This hub passes a holding brake's torque from the friction disc to the motor shaft. Distances run from the shaft's shoulder, in mm.
- Shaft: ground seat 16.97 across, 11.5 long, behind a shoulder 19.5 across.
- Key: 5 × 5 × 10 with round ends, centred 5.5 from the shoulder, standing out to radius 10.5.
- Disc: aluminium carrier 2.5 thick, at 7.75 to 10.25, with a 24.2 square hole. It must slide along the hub by 0.2 and find it easily in assembly.
- A plate with a 36 bore passes over the hub.
- The brake's armature, which doesn't turn and has an 18 bore, begins at 11.5; the hub must end before it.
- Torque: 4.9 N m either way, at standstill.
- Speed up to 8000 rpm; low inertia.
- The joint to the shaft must not stretch the hub.

Square, keyway and bore all run straight through, which suits pressing and sintering; only the bore is ground afterwards.

The square is 24 across, 0.2 less than the disc's hole, so the disc floats. Its corners are rounded off at 30 diameter, which saves inertia and leaves 3 mm to the 36 bore. Each flat still drives the disc 9 mm from its middle: 4.9 N m over four contacts is 136 N each.

The keyway points at a corner, where at least 2.6 mm of steel is left round it along the full square, thinning to 1.9 at the end of the lead-in; toward a flat it would be 1.2, thinning to 0.35. The key bears about 58 MPa.

The 17.00 bore leaves 0.03 for adhesive. Key and bond carry the torque without the hoop stress of a press fit, which sintered steel bears poorly.

At 11 long, the hub stops 0.5 short of the armature. The full square ends at 10.3, just past the carrier. Beyond it a 45° lead-in runs all round, for the disc to find.

CAD program (CadQuery, mm):

```python
"""Brake hub. Slides onto its key and is bonded, so that it carries no hoop stress. The lead-in runs all round, along the flats too."""

import cadquery as cq

LEAD_IN = 0.5
HUB_SEAT_D = 17
KEY_W = 5
HUB_SQUARE = 24
HUB_D = 30
HUB_L = 11
HUB_LEAD_IN = 0.7


def drive_square(inset=0):
    """The hub's square with turned corners; the key lies toward one of them."""
    side = HUB_SQUARE - 2 * inset
    return cq.Sketch().rect(side, side, angle=45).circle(HUB_D / 2 - inset, mode="i")


def hub_bore():
    """The hub's bore, and its keyway with round corners, which begin at the key's top."""
    depth = HUB_SEAT_D / 2 + 2.3
    keyway = (
        cq.Workplane("XY")
        .center(depth / 2, 0)
        .rect(depth, KEY_W + 0.04)
        .extrude(HUB_L)
        .edges("|Z")
        .fillet(0.3)
    )
    return cq.Workplane("XY").circle(HUB_SEAT_D / 2).extrude(HUB_L).union(keyway)


bore, land = HUB_SEAT_D / 2, 0.15

hub = cq.Workplane("XY").placeSketch(drive_square()).extrude(HUB_L - HUB_LEAD_IN)
hub_top = (
    cq.Workplane("XY", origin=(0, 0, HUB_L - HUB_LEAD_IN))
    .placeSketch(drive_square(land))
    .extrude(HUB_LEAD_IN, taper=45)
)
bore_lead_in = (
    cq.Workplane("XZ")
    .polyline([(0, 0), (bore + LEAD_IN, 0), (bore + 0.1, LEAD_IN - 0.1), (0, LEAD_IN - 0.1)])
    .close()
    .revolve(360, (0, 0), (0, 1))
)

result = hub.union(hub_top).cut(bore_lead_in).cut(hub_bore())
```
